The top lens of a condenser rides on this arm, which tips 60° about a level pivot pointing at the optical axis. With heights from the pivot and distances from the optical axis: a knob with a 5.56 mm square bears on the arm's outer face at 21.6 mm, a spring washer 8 mm across pushes 37 N on its inner face at 19.2 mm, and the lens cell rests at 21.1 mm height, its 13.7 mm spigot 2.7 mm long and shifted 0.3 mm each way by three M1.6 screws. A sleeve of 18.4 mm radius stands inside the pivot, a flange lies at −10 mm, and a slide passes at 25.1 mm. A stop screw meets the arm's side at −6.7 mm, 20.4 mm out, with up to 70 N; another stop takes it when tipped. We need 2,000 a year.

The arm must climb outside the sleeve and then reach in over the lenses, so it is cranked. Milling that from solid would waste most of the block, and 2,000 a year pays for a die. It is cast in zinc and painted, with the bearing faces left bare.

The strip is 8 mm wide and 2.5 mm thick and stands 0.8 mm off the sleeve. At 10.6 mm above the pivot it bends inward, rising at 42° to the horizontal, and ends in a ring of 18.4 mm. This bend is rounded inside and left sharp outside, where the die parts; the upper one, where the strip levels out into the ring, is rounded on both sides. The walls stay nearly even. The sides have 0.5° of draft and the ring 1°.

After casting, the ring is bored to 14.3 mm, which gives the spigot its 0.3 mm each way, and three M1.6 holes are tapped through its wall. The pivot gets a square hole with rounded corners and a shallow machined spot where the knob bears. A tail runs 8.7 mm below the pivot to meet the stop screw. It clears the flange by 1.3 mm when upright, and by 0.5 mm as its corner, 9.5 mm from the pivot, swings past.

CAD program (CadQuery, mm):

```python
"""Swing arm."""

from math import radians, tan
import cadquery as cq

EDGE = 0.3  # broken top edge of the ring
ARM_W, ARM_T, ARM_X, ARM_TAIL, ARM_KNEE, ARM_SLOPE, ARM_DRAFT = 8, 2.5, 21.7, 8.7, 10.6, 42, 0.5
ARM_TOP_T, ARM_BEND_R, ARM_FILLET = 2.8, 3, 1
RING_D, RING_BORE, RING_Z, RING_H, RING_DRAFT = 18.4, 14.3, 17.6, 3.5, 1
KNOB_END = 34
SQUARE = 5.6
SQUARE_R = 1.5
ARM_SPOT = 0.1

RING_TOP = RING_Z + RING_H
ARM_TOP = RING_TOP - EDGE
LEAN = tan(radians(ARM_DRAFT))


def arm_line(inset, top_inset, lean):
    """One face of the cranked arm in the XZ plane, from tail to ring."""
    slope = tan(radians(ARM_SLOPE))
    x, knee = inset - ARM_X, ARM_KNEE - inset * tan(radians(45 - ARM_SLOPE / 2))
    top = ARM_TOP - top_inset
    return [(x - lean * ARM_TAIL, -ARM_TAIL), (x + lean * knee, knee), (x + lean * knee + (top - knee) / slope, top), (-RING_BORE / 2, top)]


def arm_casting():
    outer, inner = arm_line(0, 0, -LEAN), arm_line(ARM_T, ARM_TOP_T, LEAN)
    arm = cq.Workplane("XZ").polyline(outer + inner[::-1]).close().extrude(ARM_W, both=True)
    for (x, z), radius in ((outer[2], ARM_BEND_R), (inner[1], ARM_FILLET), (inner[2], ARM_FILLET)):
        arm = arm.edges(cq.selectors.NearestToPointSelector((x, 0, z))).fillet(radius)

    tail_w = ARM_W - 2 * LEAN * (ARM_TOP + ARM_TAIL)
    sides = (
        cq.Workplane("YZ")
        .polyline([(-ARM_W / 2, ARM_TOP), (ARM_W / 2, ARM_TOP), (tail_w / 2, -ARM_TAIL), (-tail_w / 2, -ARM_TAIL)])
        .close()
        .extrude(-KNOB_END)
    )
    ring = (
        cq.Workplane("XZ")
        .polyline([(0, RING_Z), (RING_D / 2 - RING_H * tan(radians(RING_DRAFT)), RING_Z), (RING_D / 2, ARM_TOP),
                   (RING_D / 2 - EDGE, RING_TOP), (0, RING_TOP)])
        .close()
        .revolve(360, (0, 0, 0), (0, 1, 0))
    )
    return arm.intersect(sides).union(ring)


bore = cq.Workplane("XY", origin=(0, 0, RING_TOP)).circle(RING_BORE / 2).extrude(-2 * RING_H)
arm = arm_casting().cut(bore)

radial_hole = cq.Workplane("YZ", origin=(RING_D / 4, 0, RING_Z + RING_H / 2)).circle(1.6 / 2).extrude(RING_D / 4)
for a in (0, 120, 240):
    arm = arm.cut(radial_hole.rotate((0, 0, 0), (0, 0, 1), a))

# seat of the knob
seat = cq.Workplane("YZ", origin=(ARM_SPOT - ARM_X, 0, 0)).circle(ARM_W / 2).extrude(-ARM_T)
square = cq.Workplane("YZ").rect(SQUARE, SQUARE).extrude(-KNOB_END).edges("|X").fillet(SQUARE_R)

result = arm.cut(seat).cut(square)
```
